This piece joins an action camera to the motor that tilts it. Datum: a point on the tilt axis; x runs along the axis to the motor, z up.

The motor's face is at x 21. It has M3 threads, 4.5 mm deep, on a 12 mm circle; use the two at y ±6. The camera looks down and fills x -51.5 to 7.5, y ±20.5 and z -16 to 6. A plug on its back covers x -48 to -30.

A separate clamp below pulls the camera up against your part, with M2.5 screws at x -9.5, y ±24.5, about 200 N each. On top sits a 16 x 30 mm gyro board, centred at x -9.5, with 2.2 mm tapping screws at y ±11.5. It must stay flat.

The heaviest camera weighs 200 g and pulls with 40 N in a hard landing. We build 150 a year, for outdoor use.

The camera needs a back plate and an end wall, and the motor's face is 13.5 mm beyond the camera. Milled from solid, most of the block would be chips, so at 150 a year I print it in PA12, hub up.

The plate is 4 mm thick and stops at x -27, 3 mm short of the plug. Landing bends it where it meets the 30 mm wide wall: 40 N x 29.5 mm / 80 mm³ = 15 MPa, against about 48 for PA12. The clamp's screws pull on lugs outside the camera. Lugs 8 mm wide all along would bear 200 N x 4 mm / 21 mm³ = 38 MPa, so they widen to 25 mm at the root, which brings it to 12 and helps keep the plate flat under the gyro.

A 22 mm hub bridges the gap to the motor. Its screws go in from the camera's side and sink 7 mm into it, so the camera lies flat on the wall. Two 3 mm bosses lift the gyro board.

CAD program (build123d, mm):

```python
"""Camera carrier."""

from build123d import *

WINDOW_CORNER = 3
M25_HOLE, M3_HOLE = 2.7, 3.2
PRINT_PLAY = 0.2
BOSS_D = 6
PILOT_22 = 1.7
GIMBAL_MOTOR_H = 21
ROTOR_HOLES = ((6, 0), (-6, 0), (0, 6), (0, -6))  # M3 on a 12 mm circle
PITCH_BASE_X = 42
PITCH_FACE_X = PITCH_BASE_X - GIMBAL_MOTOR_H
CAMERA = (59, 41, 22)
CAMERA_X = -22
CAMERA_BACK = 6
LENS_X = -9.5
CARRIER_T, CARRIER_FROM, CARRIER_WALL, CARRIER_WALL_W, CARRIER_HUB, CARRIER_SEAT = 4, -27, 5, 30, 22, 6.5
FRAME_W = 25
FRAME_SCREW_Y = 24.5
FRAME_BOSS = 8
GYRO_HOLE_Y = 11.5
GYRO_BOSS = 3
ON_FLOOR = (Align.CENTER, Align.CENTER, Align.MIN)


def whole(half):
    """The corners of a right half, and their mirror images."""
    return [*half, *[(-x, y) for x, y in reversed(half)]]


FRAME_SCREWS = [(LENS_X, y) for y in (-FRAME_SCREW_Y, FRAME_SCREW_Y)]
GYRO_HOLES = [(0, -GYRO_HOLE_Y), (0, GYRO_HOLE_Y)]
GYRO_SCREWS = [(LENS_X, y) for _, y in GYRO_HOLES]
CARRIER_TOP = CAMERA_BACK + CARRIER_T
CAMERA_FACE = CAMERA_BACK - CAMERA[2]
CAMERA_END = CAMERA_X + CAMERA[0] / 2

with BuildPart() as carrier:
    with BuildSketch(Plane.XY.offset(CAMERA_BACK)):
        with Locations((LENS_X, 0)):
            SlotCenterToCenter(2 * FRAME_SCREW_Y, FRAME_BOSS, rotation=90)
            Rectangle(FRAME_W, CAMERA[1])
        make_hull()  # the lugs for the clamp's screws widen to their roots
        with Locations(((CARRIER_FROM + CAMERA_END + CARRIER_WALL) / 2, 0)):
            RectangleRounded(CAMERA_END + CARRIER_WALL - CARRIER_FROM, CAMERA[1], WINDOW_CORNER)
    extrude(amount=CARRIER_T)
    with BuildSketch(Plane.YZ.offset(CAMERA_END)) as wall:
        Polygon(*whole([(CARRIER_WALL_W / 2 - 3, CAMERA_FACE), (CARRIER_WALL_W / 2, CARRIER_TOP)]), align=None)
        fillet(wall.vertices().group_by(Axis.Y)[0], WINDOW_CORNER)
    extrude(amount=CARRIER_WALL)
    with BuildSketch(Plane.YZ.offset(CAMERA_END)):
        Circle(CARRIER_HUB / 2)
    extrude(amount=PITCH_FACE_X - CAMERA_END)
    with Locations(Plane.YZ.offset(CAMERA_END)), Locations(*ROTOR_HOLES[:2]):
        Cylinder(M3_HOLE / 2 + 0.1, PITCH_FACE_X, align=ON_FLOOR, mode=Mode.SUBTRACT)
        Cylinder(M3_HOLE, PITCH_FACE_X - CAMERA_END - CARRIER_SEAT, align=ON_FLOOR, mode=Mode.SUBTRACT)
    with Locations((0, 0, CARRIER_TOP)):
        with Locations(*GYRO_SCREWS):
            Cylinder(BOSS_D / 2, GYRO_BOSS, align=ON_FLOOR)
            Hole(PILOT_22 / 2)
        with Locations(*FRAME_SCREWS):
            Hole((M25_HOLE + PRINT_PLAY) / 2)

result = carrier.part
```
